The driving head of a syringe pump has two shells; this is the one facing the syringe. Positions are (toward the pump's back, up) from the drive tube's axis. Depths run from this shell's face, away from the syringe.

- **Tube:** 15 mm, with a circlip at depth 6.
- **Rear shell:** meets at depth 18 on an 86 x 61 mm oval, centred at (-21, 18.5), its long axis 40 degrees from upright toward the front, with 1 mm seal cord. Its lip reaches in to depth 16, 0.15 mm clear of this shell's wall, and backs the cord from inside. Screws at (-17, -11.5), (-42, 46.5) and (-1.2, 18.1) bring the plunger's 100 N, directed away from the syringe at (-30, 30.4).
- **Rubber boot:** upright slot, 28 x 14, at (-30, 28.9).
- **Two turning pins:** 3 mm, with 3 x 1.5 O-rings, at (-49.5, 28.5) and (-10.5, 28.5). Each carries a plunger holder on the syringe's side, whose 7 mm hub reaches depth 0.3 and keeps the O-ring in.
- **Linkage:** moves beyond depth 10. Its crank must stop 3.25 mm from the last screw's axis.

IPX3, wiped with ethanol or bleach. 10,000 a year.

This shell passes the plunger's force from three screws to the tube, and it closes the head against splashes.

I mould it in PBT-GF30. It is stiff, stands up to alcohol wiping and takes up little water, so the bores keep their size. Walls are 2.2 mm.

A collar reaches 6 mm to each side of the face. Its bore narrows to 14.9 mm to grip the tube, and its inner end rests on the circlip, which takes the 100 N. Ribs 1.6 mm thick run from the collar to the rim, because the load acts 43 mm off the tube and would bend a plain floor. They reach depth 9.8 at most, just short of the linkage.

The pins turn in bosses with 7.4 mm of bearing length. Their O-rings sit in 5.4 mm glands, squeezed 20%, with a conical mouth so that they enter uncut.

A step in the rim presses the seal cord to 0.8 mm. The screw boss at (-1.2, 18.1) also serves as the crank's stop.

The part in build123d (millimetres):

```python
"""Head front."""

from functools import cache
from math import cos, radians, tan
from build123d import *

DRAFT = 1
V_Y, V_Z, V_SLOPE = -12, 82.5, 30  # the trough for the barrel
PILOT = 2.4
BOSS_D = 6.5
BARREL_D = 29.3
AXIS_Z = V_Z + BARREL_D / 2 / cos(radians(V_SLOPE))
TUBE_Y = 18
TUBE_Z = 69
TUBE_D = 15
SQUEEZE = 21
LEAD_IN = 20
GLAND_LEAD = 0.6
HEAD_AT, HEAD_A, HEAD_B, HEAD_TILT = (-21, 18.5), 43, 30.5, 130
HEAD_SEAM = 18
HEAD_WALL = 2.2
COLLAR_D = 21
COLLAR_H = 6
SEAM_SEAL = (0.95, 0.8)
HUB_RECESS = 0.5
GLAND = (2.4, 1.9)
PAD_AT = (V_Y - TUBE_Y, AXIS_Z - TUBE_Z)
PAD_L = 28
PAD_W = 14
PAD_V = PAD_AT[1] - 1.5
PIVOT_SPAN = 19.5
PIVOT_V = 28.5
PIN_D = 3
HOLDER_R = 3.7
PIVOTS = [(PAD_AT[0] + s * PIVOT_SPAN, PIVOT_V) for s in (-1, 1)]
LINK_W = 10
CRANK_R = 3
LOBE_ARM = 17
LOBE_ANGLE = 135
STOP_AT = Vector(LOBE_ARM, -CRANK_R - BOSS_D / 2).rotate(Axis.Z, LOBE_ANGLE - SQUEEZE)
HEAD_SCREWS = [(-17, -11.5), (-42, 46.5), (STOP_AT.X, STOP_AT.Y)]


def post(at, d, z0, z1, taper=DRAFT):
    """A round boss or cored hole, d across at z0, that narrows by its draft toward z1."""
    base, high = Plane((*at, z0), z_dir=(0, 0, z1 - z0)), abs(z1 - z0)
    return Solid.make_cone(d / 2, d / 2 - high * tan(radians(taper)), high, base) if taper else Solid.make_cylinder(d / 2, high, base)


def lead_in(at, d, z, long):
    """The cone at the mouth of a bore d across that takes an O-ring; the bore runs from z the way of long."""
    return post(at, d + 2 * abs(long) * tan(radians(LEAD_IN)), z, z + long, LEAD_IN)


def slab(sketch, z0, z1, taper=DRAFT):
    """The sketch at z0, drawn to z1 with draft."""
    base = Plane((0, 0, z0), z_dir=(0, 0, z1 - z0))
    with BuildPart() as part:
        extrude(sketch.moved(Pos(0, 0, z0)), abs(z1 - z0), dir=base.z_dir)
        if taper:
            draft(part.faces().filter_by(Plane.XY, reverse=True), base, taper)
    return part.part


def block(at, size, z0, z1, r=0.5, taper=DRAFT):
    with BuildSketch() as plan:
        with Locations(at):
            RectangleRounded(*size, r) if r else Rectangle(*size)
    return slab(plan.sketch, z0, z1, taper)


def oval(inset, w0, w1, widest=HEAD_SEAM):
    """The head's outline between two depths."""
    with BuildPart() as form:
        for w in (w0, w1):
            less = inset + abs(w - widest) * tan(radians(DRAFT))
            with BuildSketch(Plane.XY.offset(w)):
                with Locations(HEAD_AT):
                    Ellipse(HEAD_A - less, HEAD_B - less, rotation=HEAD_TILT)
        loft(ruled=True)
    return form.part


def pad_shape(grow, w0, w1):
    with BuildSketch() as plan:
        with Locations((PAD_AT[0], PAD_V)):
            SlotOverall(PAD_L + 2 * grow, PAD_W + 2 * grow, rotation=90)
    return slab(plan.sketch, w0, w1, 0)


RAILS = [(PAD_AT[0] + s * 11.5, PIVOT_V) for s in (-1, 1)]


def head_ribs():
    """From the collar to the rim and along the pad: they carry the plunger's force to the tube, and the slider runs on two of them."""
    lines = [((0, 0), angle, 60) for angle in (-60, -10, 40, 94, 194, 222)] + [((0, 0), 129, 29.5)] + [((u, v - 7), 90, 60) for u, v in RAILS]
    walls = [block((long / 2, 0), (long, 1.6), 1.2, LINK_W - 0.2, taper=0.6).moved(Pos(*at) * Rot(0, 0, angle)) for at, angle, long in lines]
    return [(wall & oval(HEAD_WALL / 2, 0, LINK_W)) - post((0, 0), COLLAR_D + 4, COLLAR_H, LINK_W, -DRAFT) for wall in walls]


@cache
def make_head_front():
    with BuildPart() as shell:
        add(oval(0, 0, HEAD_SEAM))
        fillet(shell.edges().group_by(Axis.Z)[0], 1.5)
        add(post((0, 0), COLLAR_D, 0.5, -COLLAR_H, 3))
        fillet(shell.edges().group_by(Axis.Z)[0], 1.5)
        with Locations((PAD_AT[0], 0, 5)):
            Sphere(7.5)
        for angle in (V_SLOPE, 180 - V_SLOPE, 270):  # low ribs that mark where a small plunger lies; the boot stands 1.3 mm proud, so the plunger never touches them
            add(block((4, 0), (8, 1.2), 0.5, -0.5, 0.4, 0).moved(Pos(PAD_AT[0], V_Z - TUBE_Z - 0.6) * Rot(0, 0, angle)))
        add(oval(HEAD_WALL, HEAD_WALL, HEAD_SEAM), mode=Mode.SUBTRACT)
        with Locations((PAD_AT[0], 0, 5)):
            Sphere(7.5 - HEAD_WALL, mode=Mode.SUBTRACT)
        add([post((0, 0), COLLAR_D - 1, 1, COLLAR_H)] + [post(at, 7.6, 1, LINK_W - 0.2) for at in PIVOTS] + [post(at, BOSS_D + 0.2, 1, HEAD_SEAM, 0.6) for at in HEAD_SCREWS])
        add([*head_ribs(), block((PAD_AT[0], 10), (1.8, 6), 1, LINK_W - 1, taper=0.6)])
        add([*[post((0, 0), TUBE_D - 0.1, HEAD_WALL, s * COLLAR_H, -0.55) for s in (-1, 1)], pad_shape(0, 0, HEAD_WALL), oval(SEAM_SEAL[0], HEAD_SEAM - SEAM_SEAL[1], HEAD_SEAM) - oval(HEAD_WALL + 0.2, 0, HEAD_SEAM)], mode=Mode.SUBTRACT)
        add([post(at, d, 0, deep, 0) for at in PIVOTS for d, deep in ((2 * HOLDER_R + 0.8, HUB_RECESS), (PIN_D + GLAND[0], HUB_RECESS + GLAND[1]))], mode=Mode.SUBTRACT)
        add([lead_in(at, PIN_D + GLAND[0], HUB_RECESS, GLAND_LEAD) for at in PIVOTS], mode=Mode.SUBTRACT)
        add([post(at, PIN_D + 0.15, HUB_RECESS + GLAND[1], LINK_W, -0.55) for at in PIVOTS] + [post(at, PILOT + 0.05, HEAD_SEAM, HEAD_WALL, 0.55) for at in HEAD_SCREWS], mode=Mode.SUBTRACT)
    return shell.part


result = make_head_front()
```
